- The lid on the side of a robot's wrist. It keeps the grease in and also holds the tilt bearing's outer ring in place.
- Datum: the housing's flat outer face on the tilt axis; depth runs inwards.
- Housing: 126 mm bore, eight M5 threads on a 136 mm circle, round face 148 mm across.
- The bearing's outer ring (126 mm outside) starts 30 mm deep and must be clamped; it sees a tilting moment of 100 Nm. Inside it turn the inner ring and the rim of a first gear, both 115 mm across; the rim reaches up to 27.7 mm deep.
- A second turning gear, 109 mm across, reaches up to 2 mm deep. In its middle, screw heads within 39 mm stand 1 mm out of the housing's face.
- Two pinion shafts, 19 mm thick, enter through the bore's wall from one side, 31 mm to either side of the axis, 20 and 16.5 mm deep. They end 28 mm from the axis.
- IP54 wanted, low mass. 500 a year.

One piece can shut the housing and clamp the bearing if the lid has a skirt. The skirt is 125.9 mm outside and 118 mm inside, and reaches down to the bearing's ring. The lid's rim then stays 0.2 mm off the housing, so all of the screws' force goes into the ring. Against 100 Nm the screws need about 4 × 100 / 0.122 = 3.3 kN together, which eight M5 give easily.

With the rim open, an O-ring must do the sealing. It lies in a groove 3 mm wide and 1.4 mm deep at the top of the skirt.

Two notches, 21 mm wide and 23.5 mm deep, let the pinions through. A 48 mm recess inside clears the turning screw heads by 3 mm and leaves a 4 mm floor.

Everything but notches and holes is round and must run true to the bore, so I turn it from 6061 bar. Outside, the raised middle is 120 mm across and leaves room for the screw heads.

CAD program (OpenSCAD, mm):

```openscad
// Wrist cover. z runs inwards along the tilt axis; the housing's outer face, the datum, lies at z = -97.

$fn = 96;
eps = 0.01;

LOOSE = 0.12;  // comes off the diameter of the large pilots of covers and plates
NIP = 0.2;  // stays open under a flange whose screws clamp a bearing
WRIST_FACE = -97;
WRIST_R = 74;
M5_CLEAR = 5.5;
GROOVE_DEPTH = 1.5;
HYPOID_OFFSET = 31;
J5_BEARING = [110, 126, 8];
J5_BEARING_X = -59;

COVER_GROOVE = [J5_BEARING[1] - 2 * GROOVE_DEPTH, -95.5, -92.5];  // diameter, from, to
START = -105;
GRIP = 4;  // thickness from the housing's face to under the screw heads
HEADS = WRIST_FACE - GRIP;
FLANGE_TOP = WRIST_FACE - NIP;
FLOOR = -97.5;
RIM = J5_BEARING_X - J5_BEARING[2];
PILOT_R = (J5_BEARING[1] - LOOSE) / 2;
BORE_R = 118 / 2;
RECESS_R = 48 / 2;
EDGE = 0.5;  // broken corners


module oblong(w, h, r) {
    offset(r) offset(delta = -r) square([w, h], center = true);
}

// The section (r, z)
module section() {
    difference() {
        polygon([
            [0, START],
            [50, START],
            [60, HEADS],
            [WRIST_R - EDGE, HEADS],
            [WRIST_R, HEADS + EDGE],
            [WRIST_R, FLANGE_TOP - EDGE],
            [WRIST_R - EDGE, FLANGE_TOP],
            [PILOT_R, FLANGE_TOP],
            [PILOT_R, RIM - EDGE],
            [PILOT_R - EDGE, RIM],
            [BORE_R + EDGE, RIM],
            [BORE_R, RIM - EDGE],
            [BORE_R, FLOOR],
            [RECESS_R + EDGE, FLOOR],
            [RECESS_R, FLOOR - EDGE],
            [RECESS_R, HEADS],
            [0, HEADS]
        ]);
        translate([COVER_GROOVE[0] / 2, COVER_GROOVE[1]])
            square([10, COVER_GROOVE[2] - COVER_GROOVE[1]]);
    }
}

// way for a pinion
module pinion_way(depth = 23.5) {
    translate([52, 0, RIM - depth])
        linear_extrude(depth + eps)
            oblong(50, 21, 5.5);
}

module screw_holes(d = 136, count = 8) {
    for (k = [0 : count - 1])
        rotate([0, 0, 360 * k / count])
            translate([d / 2, 0, HEADS - 0.5])
                cylinder(d = M5_CLEAR, h = GRIP + 1);
}

difference() {
    rotate_extrude($fn = 360) section();
    for (side = [1, -1])
        translate([0, side * HYPOID_OFFSET, 0]) pinion_way();
    screw_holes();
}
```
